What joins an air cylinder's rod to the lever of a gripper? The rod ends in an M6 stud 12 mm long, which also carries a 3 mm lock nut. The lever is 6 mm thick and turns on a 5 mm headed pin with 16.3 mm between its head and its retaining ring. Within 6 mm above and below the pin, the lever's end reaches up to 6.7 mm behind the pin's axis as it swings; the lever's body comes up from below and in front. The rod pulls with 150 N and pushes with 200 N at the highest air pressure. Its length must be adjustable by 1 mm either way at assembly. The joint works uncovered in oil mist. Plan for 24 a year.

A fork holds the pin on both sides of the lever, so the pull stays in line with the rod. I mill it from a block of S235, 16 mm wide, 12 mm high and 21 mm long.

The gap is 6.5 mm, which gives the lever 0.25 mm on each side. It runs 7.5 mm behind the pin, past the 6.7 mm that the lever reaches. The cheeks are 4.75 mm thick: 200 N on two bores of 5 mm gives 200 / 47.5 = about 4 MPa, so plain steel will do. The bores are reamed and have small lead-ins for the pin.

Behind the gap, 8 mm of M6 thread takes the stud. Set at 7 mm, it can go 1 mm deeper before it enters the gap, or 1 mm out with the nut still on the stud. The nose is bevelled by 3 mm.

CAD program (OpenSCAD, mm):

```openscad
// Rod-end fork.

$fn = 96;

PIN_D = 5;
LEAD_IN = 0.3;  // at the mouths of reamed holes
KNUCKLE_NOSE = 5.5;
KNUCKLE_TAIL = 15.5;
KNUCKLE_WIDE = 16;
KNUCKLE_H = 12;
KNUCKLE_GAP = 6.5;
KNUCKLE_THROAT = 7.5;
KNUCKLE_BEVEL = 3;
STUD_D = 6;
KNUCKLE_OUTLINE = [
    [KNUCKLE_BEVEL - KNUCKLE_NOSE, KNUCKLE_H / 2],
    [-KNUCKLE_NOSE, KNUCKLE_H / 2 - KNUCKLE_BEVEL],
    [-KNUCKLE_NOSE, KNUCKLE_BEVEL - KNUCKLE_H / 2],
    [KNUCKLE_BEVEL - KNUCKLE_NOSE, -KNUCKLE_H / 2],
    [KNUCKLE_TAIL, -KNUCKLE_H / 2],
    [KNUCKLE_TAIL, KNUCKLE_H / 2],
];
eps = 0.01;

// A forked block with its pin along z; the gap opens toward -x.
module fork(corners, width, gap, throat, pin) {
    difference() {
        linear_extrude(width, center = true)
            polygon(corners);
        translate([throat - 4 * width, -width, -gap / 2])
            cube([4 * width, 2 * width, gap]);
        cylinder(d = pin, h = width + 2 * eps, center = true);
        for (side = [0, 1])
            mirror([0, 0, side])
                translate([0, 0, width / 2 - LEAD_IN])
                    cylinder(r1 = pin / 2, r2 = pin / 2 + LEAD_IN + eps, h = LEAD_IN + eps);
    }
}

difference() {
    fork(KNUCKLE_OUTLINE, KNUCKLE_WIDE, KNUCKLE_GAP, KNUCKLE_THROAT, PIN_D);
    translate([KNUCKLE_THROAT - eps, 0, 0])
        rotate([0, 90, 0])
            cylinder(d = STUD_D, h = KNUCKLE_TAIL - KNUCKLE_THROAT + 2 * eps);  // M6, for the rod
}
```
